In a small cardan joint one 8 mm pin runs right through the cross, and two short journals stand square to it. This is the journal on the screw-head side. It stands on a flat of the through pin, 3.5 mm from the joint's centre, and ends level with the fork at 18.5 mm. The cross is 21.9 mm wide with a 7.97 mm bore, and outside it a dry bush of 8.00 mm bore, 7.5 mm long, runs on the journal. An M3 socket-head screw, 25 mm long, passes along it and through the pin to draw the opposite journal in; its head must not stand out. The journal carries 750 N in the bush. 300 a year.

One ground diameter serves both fits. At 7.98 mm the stub presses lightly into the 7.97 mm bore and runs with 0.02 mm of play in the bush. It is 15 mm long, of which about 7.5 mm sits in the cross. The cross therefore takes the bending, and the screw only keeps the stub from creeping out.

The force acts about 4.1 mm outside its support: 750 × 4.1 / 48 = 64 MPa at the section with the 3.4 mm screw hole. Strength is ample; wear decides the steel. Tempered 420 bar is turned, induction hardened and ground, which gives the dry bush a hard, smooth track.

A counterbore 5.8 mm across and 3.2 mm deep sinks the screw's head and leaves a wall of 1.1 mm at the outer end, where there is almost no bending. Both ends have a 0.3 mm lead for pressing in.

The part in build123d (millimetres):

```python
"""Cardan stub. z = 0 is its inner end, on the through pin's flat 3.5 mm from the joint's centre; z runs outward to the screw's head."""

from build123d import *

CLEAR = {3: 3.4, 4: 4.5, 5: 5.5, 6: 6.6, 8: 9, 10: 11}
LEAD = 0.5  # lead-in chamfer
YOKE_W = 37
PIN_D = 8
PIN_PLAY = 0.02
PIN_LEAD = 0.3
PIN_FLATS = 7
TIE_SINK = (5.8, 3.2)
STUB_L = (YOKE_W - PIN_FLATS) / 2
DOWN = (Align.CENTER, Align.CENTER, Align.MAX)
CUT = Mode.SUBTRACT


def turned(corners, mode=Mode.ADD):
    """Revolves a half section of (radius, z) about Z."""
    with BuildSketch(Plane.XZ) as half:
        Polygon(*corners, align=None)
    revolve(half.sketch, Axis.Z, mode=mode)


def bore(d, depth, lead=LEAD):
    """A hole down from each place, with its lead-in."""
    Cylinder(d / 2, depth, align=DOWN, mode=CUT)
    if lead:
        Cone(d / 2, d / 2 + lead, lead, align=DOWN, mode=CUT)


def pin_section(start, end):
    r = (PIN_D - PIN_PLAY) / 2
    return [(r - PIN_LEAD, start), (r, start + PIN_LEAD), (r, end - PIN_LEAD), (r - PIN_LEAD, end)]


def pin_blank(start, end):
    turned([(0, start), *pin_section(start, end), (0, end)])


with BuildPart() as stub:
    pin_blank(0, STUB_L)
    with Locations((0, 0, STUB_L)):
        bore(CLEAR[3], STUB_L, 0)
        bore(*TIE_SINK, 0)

result = stub.part
```
